This part closes the unpressurised end of a small air cylinder, seats its return spring and stops its piston. Distances are from the shell's end, positive inward.

- Shell: aluminium, 34.9 mm outside, with a counterbore of 33.4 mm, 4 mm deep.
- Piston: its end face, a flat ring of 22.0 to 30.6 mm, must stop at +4.
- Return spring: 19 mm outside, up to 47 N.
- Mounting face: flat, at −1, with an 8 mm hole that narrows by 5° a side and centres the cylinder. A wave washer, 8 × 15 mm, works there at 0.7 mm height.
- The space behind the piston must breathe through that hole.
- Worst load: 128 N outward, from spring and piston together at 207 kPa.

Everything here is round and shares one axis, so I turn the plug from aluminium bar in two set-ups. The body is 4 mm long, so it fills the counterbore and puts the piston's stop at +4. It is 0.06 mm oversize. That stretches the shell's 0.76 mm wall to about 120 MPa and grips it with some 320 N at a friction of 0.15, against the 128 N load.

A dish of 19.5 mm, 2.2 mm deep, centres the spring and leaves the piston's ring a flat to land on. Outside, a 17 mm boss rises 0.3 mm, which leaves the washer its 0.7 mm. A 7.6 mm pilot reaches 1.4 mm into the mounting hole and still clears its taper. A 3 mm hole through the middle vents the cylinder.

The part in OpenSCAD (millimetres):

```openscad
// Spring plug. Closes the vented end, seats the return spring and stops the piston.

$fn = 96;

LEAD_IN = 0.3;
SEAT_Y = 27;
SEAT_HOLE = 8;
SHELL_Y = [28, 76];
MOUTH = 33.4;
PLUG_LEN = 4;
PRESS = 0.06;
PLUG_BOSS = 17;
PLUG_PILOT = 1.4;
PLUG_DISH = [19.5, 2.2];  // diameter, depth
VENT_D = 3;
SEAT_WAVE = 0.7;  // working height of the wave washer between boss and mounting face

seat = SEAT_Y - SHELL_Y[0];
pilot = SEAT_HOLE - 0.4;

module plug() {
    rim = (MOUTH + PRESS) / 2;
    tip = seat - PLUG_PILOT;
    boss = seat + SEAT_WAVE;
    dish = PLUG_LEN - PLUG_DISH[1];

    rotate_extrude()
        polygon([
            // pilot
            [VENT_D / 2, tip],
            [pilot / 2 - LEAD_IN, tip],
            [pilot / 2, tip + LEAD_IN],
            [pilot / 2, boss],
            // boss
            [PLUG_BOSS / 2, boss],
            [PLUG_BOSS / 2, 0],
            // press-fit rim
            [rim, 0],
            [rim, PLUG_LEN - LEAD_IN],
            [rim - LEAD_IN, PLUG_LEN],
            // dish
            [PLUG_DISH[0] / 2, PLUG_LEN],
            [PLUG_DISH[0] / 2, dish],
            [VENT_D / 2, dish]
        ]);
}

plug();
```
